- Two of these, identical, make the 10× eyepiece of a toy microscope (10× means a joint focal length of 25 mm).
- They stand with their curved sides facing, 22.2 mm apart between the vertices.
- Each seat is a round pocket of Ø16.5 mm. A spacer between them, with an opening of Ø15.1 at one end and Ø14.2 at the other, bears on the curved sides' rims, so that rim must be flat and 1.2 mm above the outer face.
- Any scar left by its making must stay clear of the pocket's wall, or the lens sits off centre.
- The picture must be cheap and clear rather than free of all colour fringes.
- 200,000 a year.

For two equal lenses of focus f, the pair has f²/(2f − 22.2). With f = 33.3 mm that is 25 mm, the 10× asked for.

Low cost and some tolerance for colour fringes allow a single lens in moulded acrylic, made in polished inserts. One side is flat and the other has a radius of 16.3 mm: with an index of 1.49, f = 16.3/0.49 = 33.3 mm. A flat face is the simpler insert to polish and gives the lens a square seat.

The lens is Ø16.3, so it has 0.2 mm of play in its pocket. The curve rises 1.6 mm from a circle of Ø14.1. That leaves a flat rim all round, 1.2 mm thick, for the spacer, whose narrow end just clears the curve when both are centred.

The gate sits on a small flat, 0.6 mm inside the pocket's wall. Its scar has room there, and the flat stays outside the curve.

The part in CadQuery (millimetres):

```python
"""Eye lens."""

from math import sqrt
import cadquery as cq

FIT = 0.2
GATE_FLAT = 0.6  # room between a round piece's gate and its seat
LENS_RIM = 1.2
EYE_LENS_D, EYE_LENS_R, EYE_LENS_SAG = 16.5, 16.3, 1.6


def gate_flat(body, seat):
    """A flat at +x keeps the gate's scar clear of a seat of that diameter."""
    return body.cut(cq.Workplane("YZ", origin=(seat / 2 - GATE_FLAT, 0, 0)).rect(seat, seat).extrude(seat))


seat = EYE_LENS_D
play = FIT
radius = EYE_LENS_R
sag = EYE_LENS_SAG

r, edge = (seat - play) / 2, sqrt(sag * (2 * radius - sag))
top = LENS_RIM + sag
middle = (edge / 2, top - radius + sqrt(radius**2 - (edge / 2) ** 2))

glass = (
    cq.Workplane("XZ")
    .moveTo(0, top)
    .lineTo(0, 0)
    .lineTo(r, 0)
    .lineTo(r, LENS_RIM)
    .lineTo(edge, LENS_RIM)
    .threePointArc(middle, (0, top))
    .close()
    .revolve(360, (0, 0), (0, 1))
)
glass = gate_flat(glass, seat)

result = glass
```
